A trim plate is wanted for the front of a robot's elbow drum, where it dresses a cast lug. It carries no working load, but people handle the arm and knock it about. Take the drum's axis on its front face as datum, x along the forearm and y across it. The lug has an M6 thread at (17, 70) mm and a 4 mm pin at (35, 64) mm, standing 4 mm proud. A ring 104 mm across surrounds the axis, and the next plate's edge runs from (−25, 51) to (−35, 67) mm. The upper arm's drum turns beside this one, about (−30, 121.3) mm: its face lies 2 mm behind the datum, and its own 104 mm ring stands 2.5 mm in front. The screw's head shouldn't stand out. 200 are needed each year.

With no load to carry, the screw head sets the thickness. An M6 button head is 3.3 mm high and needs some metal beneath it, so the plate is 6 mm thick: 2 mm under the head, which then lies 0.7 mm below the surface.

One screw alone would let a knock turn the plate. The 4 mm pin, 19 mm from the screw, stops that; its hole is 4.1 mm and goes right through.

The plate is milled from 6061-T6, outline and counterbored hole from one side. It keeps about 6 mm away from its own drum's ring and from the next plate. The hollow edge from (19, 95) past (−3, 71) to (−24, 66) mm follows the upper arm's ring, which turns only 1.9 mm from it at the closest, so nothing may be added there. The rest of the outline is appearance only, and its corners are rounded to 4 mm, which suits both the cutter and passing hands. The edges round both faces leave the mill sharp, though, and could cut those hands, so the plate is tumbled after milling, before it is painted, until they are rounded by about 0.3 mm. Milled chamfers would need a second clamping for the rear face.

CAD program (build123d, mm):

```python
"""Stop bracket."""

import math
from types import SimpleNamespace as Size
from build123d import *

CLEARANCE = {2: 2.4, 2.5: 2.9, 3: 3.4, 4: 4.5, 5: 5.5, 6: 6.6, 8: 9}
COUNTERBORE = {2: 4.2, 2.5: 5, 3: 6.2, 4: 8.2, 5: 10.2, 6: 11, 8: 14.5}
SHOULDER_AT = (-106, 336)
UPPER_ARM = Size(long=584, aside=7, angle=45.7)
ELBOW_LINK = Size(long=125, angle=114)
FOREARM = Size(long=480, angle=190.1)
UPPER_DRUM = Size(face=56, back=-49, web=10, opening=80, neck=76, neck_wall=12, bore=49, entry=196, entry_z=(30, 16), slot=14, seams=(-130,),
                  rows=((5, 59, 46), (35, 57, 46), (58, 51, 45), (78.5, 41, 40)))  # along, half high, half wide
STOP_BRACKET = Size(t=6, outline=((44, 52), (48, 69), (19, 95), (-3, 71), (-24, 66), (-22, 57), (12, 59)))  # a flat plate that carries no load; its edges are drawn sharp, and tumbled after milling


def spin(angle):
    return Rot(0, 0, angle)


WORLD = Location()
SIDE = Rot(90, 0, 0)
J2_AT = SIDE * Pos(*SHOULDER_AT)
ARM = J2_AT * spin(UPPER_ARM.angle)
J3_AT = ARM * Pos(UPPER_ARM.long, UPPER_ARM.aside)
LINK = J3_AT * spin(ELBOW_LINK.angle - UPPER_ARM.angle)
FORE = LINK * Pos(ELBOW_LINK.long, 0) * spin(FOREARM.angle - ELBOW_LINK.angle)


def screws(d, long, grip, frames, places, head="cap"):
    """A set of screws that clamp grip millimetres, at places in one frame or in several."""
    frames = frames if isinstance(frames, list) else [frames]
    return Size(d=d, long=long, grip=grip, head=head, first=[frames[0] * p for p in places], places=[f * p for f in frames for p in places])


STOP_BRACKET_SCREW = screws(6, 12, 2, FORE, [Pos(17, 70, UPPER_DRUM.face + 2)], "button")
STOP_BRACKET_PIN = FORE * Pos(35, 64, UPPER_DRUM.face)


def outline(points, plane=Plane.XY):
    """A sketch through (u, v) points; a third number is that corner's radius, or its chamfer if negative."""
    if sum(a[0] * b[1] - a[1] * b[0] for a, b in zip(points, [*points[1:], points[0]])) < 0:
        points = points[::-1]
    corner_points, path = [Vector(p[:2]) for p in points], []
    for k, point in enumerate(points):
        here, size = corner_points[k], point[2] if len(point) > 2 else 0
        back, on = ((corner_points[(k + step) % len(points)] - here).normalized() for step in (-1, 1))
        half = math.radians(back.get_angle(on)) / 2
        setback = size / math.tan(half) if size > 0 else -size
        crown = here + (back + on).normalized() * (size / math.sin(half) - size) if size > 0 else None
        path.append((here + back * setback, crown, here + on * setback))
    edges = []
    for (start, crown, end), following in zip(path, path[1:] + path[:1]):
        if start != end:
            edges.append(Edge.make_line(start, end) if crown is None else Edge.make_three_point_arc(start, crown, end))
        if end != following[0]:
            edges.append(Edge.make_line(end, following[0]))
    return plane * Face(Wire(edges))


def rounded(points, r):
    return [(*p, r) for p in points]


def round_bar(d, z0, z1, places=(WORLD,), mode=Mode.ADD):
    with Locations(*[p * Pos(0, 0, (z0 + z1) / 2) for p in places]):
        Cylinder(d / 2, abs(z1 - z0), mode=mode)


def bore(d, z0, z1, places=(WORLD,)):
    round_bar(d, z0, z1, places, Mode.SUBTRACT)


def prism(points, z0, z1, at=WORLD, mode=Mode.ADD, taper=0):
    extrude(at * outline(points, Plane.XY.offset(z0)), z1 - z0, taper=taper, mode=mode)


def inside(frame, places):
    return [frame.inverse() * p for p in places]


def clearance(s, frame, sunk=0, past=0.0):
    """Clearance holes for a set of screws, with counterbores that reach sunk above their heads' seats."""
    places = inside(frame, s.first)
    bore(CLEARANCE[s.d], -s.grip - past, 0, places)
    if sunk:
        bore(COUNTERBORE[s.d] + (s.head == "button" and s.d == 6), 0, sunk, places)


BRACKETS_AT = FORE * Pos(0, 0, UPPER_DRUM.face)


def elbow_bracket(b, fixing, pin, pin_deep):
    prism(rounded(b.outline, 4), 0, b.t)
    clearance(fixing, BRACKETS_AT, sunk=b.t)
    bore(4.1, 0, pin_deep, inside(BRACKETS_AT, [pin]))


with BuildPart() as bracket:
    elbow_bracket(STOP_BRACKET, STOP_BRACKET_SCREW, STOP_BRACKET_PIN, STOP_BRACKET.t)

result = bracket.part
```
